- Job: closes the back of a 30 mm key-ring lamp and holds its cells. Children must not get at them without a tool.
- Datum: lamp centre, frame's middle plane, z to the front, x toward the LED.
- Frame lip: rear face z = −1.1, bore 28 mm, seat 30.3 mm, 8.3 mm gap at +x.
- Front shell: posts 3.6 mm wide, ending at z = −2.65 on a 24 mm circle at 60°, 180° and 300°. Screws are 1.7 x 6 mm, heads 3.2 x 1.4 mm, seated at z = −3.7.
- Two cells, 16 x 1.6 mm each, centred at x = −1, from z = −3.1 to 0.1.
- LED lead, 0.5 mm square, under the cells along y = 0, top at z = −3.1.
- LED: 5 mm barrel on z = 0; 5.8 x 1 mm flange from x = 11.8.
- Above: contact fixings down to z = 0.55 where x < −4. The button's flange, underside z = 3.2, needs a stop when pressed at its rim.
- 100,000 a year; straight-opening mould.

The cover is one ABS moulding with 1.2 mm main walls, parted at the rim. Its half of the hood closes round the LED on its axis.

A cup 16.3 mm across gives the cells 0.3 mm of play. Its 1.1 mm wall rises to z = 1.9, where it catches the button's flange after 1.3 mm. Where x < −3 it drops to z = 0.1, clear of the contact's fixings. It is open for 4.2 mm at the leads and at the opposite screw.

Three saddles under the cells end at z = −3.25. The lead lies in their notch and stands 0.15 mm proud, so the cells press on metal while the saddles limit their rocking.

The screw bosses end at z = −2.75, which leaves 0.95 mm of plastic under each head. Recesses of 3.5 mm sink the heads below the outer face. The screws make the cover a tool-only door.

CAD program (FreeCAD, mm):

```python
"""Rear cover."""

import math

import FreeCAD as App
import Part
from FreeCAD import Vector

WEB_T = 2.2
LIP_D = 28
LAMP_D = 30
SHELL_H, WALL, DRAFT, RIM_R, COVE_R = 5.2, 1.2, 1, 0.7, 0.9
CEILING = SHELL_H - WALL
STUB_W, STUB_DEEP, STUB_H, STUB_DRAFT = 4, 0.5, 1.6, 5  # pocket for the stub of the mould's gate
HOOD_START = 10.5
HOOD_END = 17.6
HOOD_W = 8
HOOD_R = 1.2
RELIEF = 0.5
SCREW_CIRCLE, SCREW_FIRST, SCREW_COUNT, SCREW_SEAT = 24, 60, 3, -3.7
CLEAR_D = 2
HEAD_HOLE_D = 3.5
BOSS_W = 5.4
BOSS_Z = -2.75
DRAW = 0.1  # posts and hood stop so far short, so that the screws clamp the rims on the frame's lip
RIB_W = 1.1
CELL_D = 16
CELL_H = 1.6
CELL_COUNT, CELL_X, CELL_Z, CELL_PLAY, PLAY_UNDER = 2, -1, -3.1, 0.3, 0.15
CELL_TOP = CELL_Z + CELL_COUNT * CELL_H
CUP_TOP, CUP_STEP, CUP_GAP = 1.9, -3, 4.2
LED_D, LED_L, LED_FLANGE_D, LED_FLANGE_T, LED_X = 5, 8.6, 5.8, 1, 11.8  # 5 mm LED (T-1 3/4)
LEAD = 0.5
LEAD_SLOT = 1.1
LED_PLAY = 0.1
SADDLE_COUNT, SADDLE_PITCH, SADDLE_L = 3, 5, 10

X_AXIS = Vector(1, 0, 0)
Z_AXIS = Vector(0, 0, 1)


def drafted_disc(radius, height, draft, base, axis=Z_AXIS):
    """Round block that narrows along its axis by the draft angle."""
    top_radius = radius - height * math.tan(math.radians(draft))
    return Part.makeCone(radius, top_radius, height, base, axis)


def drafted_box(length, width, height, draft, base):
    """Block on the centre of its base that narrows upwards by the draft angle."""
    inset = height * math.tan(math.radians(draft))
    x, y = length / 2, width / 2
    # a wedge grows along y, so it is turned upright
    wedge = Part.makeWedge(
        -x, 0, -y, inset - y, inset - x,
        x, height, y, y - inset, x - inset,
    )
    return wedge.rotated(Vector(0, 0, 0), X_AXIS, 90).translated(base)


def round_top(solid, top, radius):
    edges = [e for e in solid.Edges if abs(e.CenterOfMass.z - top) < 1e-5]
    return solid.makeFillet(radius, edges)


def at_screws(shape):
    """Copies of a shape that stands on the x axis, one for each screw."""
    return Part.Compound([
        shape.rotated(Vector(0, 0, 0), Z_AXIS, SCREW_FIRST + i * 360 / SCREW_COUNT)
        for i in range(SCREW_COUNT)
    ])


def shell_disc(top):
    disc = drafted_disc(LAMP_D / 2, top - WEB_T / 2, DRAFT, Vector(0, 0, WEB_T / 2))
    return round_top(disc, top, RIM_R)


def hood_plan(inset, z):
    """Outline of the hood with round corners."""
    x0, x1 = HOOD_START + HOOD_R, HOOD_END - HOOD_R
    y = HOOD_W / 2 - HOOD_R
    corners = [(x1, y, 0), (x0, y, 90), (x0, -y, 180), (x1, -y, 270)]
    arcs = [
        Part.makeCircle(HOOD_R - inset, Vector(cx, cy, z), Z_AXIS, angle, angle + 90)
        for cx, cy, angle in corners
    ]
    edges = []
    for i, arc in enumerate(arcs):
        following = arcs[(i + 1) % len(arcs)]
        side = Part.makeLine(arc.Vertexes[-1].Point, following.Vertexes[0].Point)
        edges += [arc, side]
    return Part.Wire(edges)


def shell_outside():
    """Disc and hood of either shell, solid, with the outer face up."""
    inset = (SHELL_H - WEB_T / 2) * math.tan(math.radians(DRAFT))
    hood = Part.makeLoft([hood_plan(0, WEB_T / 2), hood_plan(inset, SHELL_H)], True, True)
    hood = round_top(hood, SHELL_H, RELIEF)
    foot = Part.Face(hood_plan(0, DRAW / 2)).extrude(Vector(0, 0, (WEB_T - DRAW) / 2))
    return shell_disc(SHELL_H).fuse(hood.fuse(foot))


def shell_room():
    """The hollow of either shell: the disc's inside, less three cross walls that hold the LED."""
    pockets = [  # from, to, width: the leads' slot, the flange's groove, the hollow round the lens
        (HOOD_START - WALL, LED_X + LED_FLANGE_T, LEAD_SLOT),
        (LED_X - LED_PLAY, LED_X + LED_FLANGE_T + LED_PLAY, LED_FLANGE_D + 2 * LED_PLAY),
        (HOOD_END - 3 * WALL, HOOD_END - WALL, HOOD_W - 2 * WALL),
    ]
    room = drafted_disc(LAMP_D / 2 - WALL, CEILING, DRAFT, Vector(0, 0, 0))
    room = round_top(room, CEILING, COVE_R)
    block = drafted_box(HOOD_W, HOOD_W, CEILING, -DRAFT, Vector(HOOD_START + HOOD_W / 2, 0, 0))
    room = room.cut(block)
    for start, end, width in pockets:
        pocket = drafted_box(end - start, width, CEILING, DRAFT, Vector((start + end) / 2, 0, 0))
        room = room.fuse(pocket)
    # the two halves close round a 5 mm LED
    led = Part.makeCylinder(LED_D / 2 + LED_PLAY, LED_L, Vector(LED_X, 0, 0), X_AXIS)
    return room.fuse(led)


def stub_pocket():
    """In the foot of either rim, opposite the hood. The mould's gate enters under its roof, above the wall of the frame's seat."""
    base = Vector(STUB_DEEP - LAMP_D / 2 - STUB_W / 2, 0, WEB_T / 2)
    return drafted_box(STUB_W, STUB_W, STUB_H, STUB_DRAFT, base)


def head_recesses():
    seat = Vector(SCREW_CIRCLE / 2, 0, SCREW_SEAT)
    return at_screws(
        drafted_disc(HEAD_HOLE_D / 2, SHELL_H + SCREW_SEAT, -DRAFT, seat, Vector(0, 0, -1))
    )


def cell_cup():
    """The wall round two CR1616 cells. Its top stops the button; it is lower under the contact's root, and open at the leads and the far screw."""
    height = CEILING + CUP_TOP
    floor = Vector(CELL_X, 0, -CEILING)
    bore_r = (CELL_D + CELL_PLAY) / 2
    wall = drafted_disc(bore_r + RIB_W, height, DRAFT / 2, floor)
    bore = drafted_disc(bore_r, height, -DRAFT / 2, floor)
    gap = drafted_box(LAMP_D, CUP_GAP, height, -DRAFT / 2, Vector(0, 0, -CEILING))
    step = drafted_box(
        LAMP_D, LAMP_D, CEILING, -DRAFT, Vector(CUP_STEP - LAMP_D / 2, 0, CELL_TOP)
    )
    return wall.cut(bore).cut(gap).cut(step)


cover = shell_outside().cut(shell_room()).cut(stub_pocket())
cover = cover.mirror(Vector(0, 0, 0), Z_AXIS)

# screw bosses
boss = drafted_box(
    BOSS_W, BOSS_W, CEILING + BOSS_Z, DRAFT, Vector(SCREW_CIRCLE / 2, 0, -CEILING)
)
boss = boss.common(Part.makeCylinder(LIP_D / 2, CEILING, Vector(0, 0, -CEILING)))
cover = cover.fuse(at_screws(boss))

# saddles keep the cells from rocking on the anode lead, which stands proud of their notch
for i in range(SADDLE_COUNT):
    x = CELL_X + (i - (SADDLE_COUNT - 1) / 2) * SADDLE_PITCH
    saddle = drafted_box(
        RIB_W, SADDLE_L, CEILING + CELL_Z - PLAY_UNDER, DRAFT, Vector(x, 0, -CEILING)
    )
    cover = cover.fuse(saddle)
notch = Part.makeBox(
    CELL_D, LEAD_SLOT, 2 * LEAD, Vector(CELL_X - CELL_D / 2, -LEAD_SLOT / 2, CELL_Z - LEAD)
)
cover = cover.cut(notch).fuse(cell_cup())

clearance = at_screws(
    Part.makeCylinder(CLEAR_D / 2, SHELL_H, Vector(SCREW_CIRCLE / 2, 0, -SHELL_H))
)
cover = cover.cut(clearance).cut(head_recesses())

result = cover.removeSplitter()
Part.show(result)
```
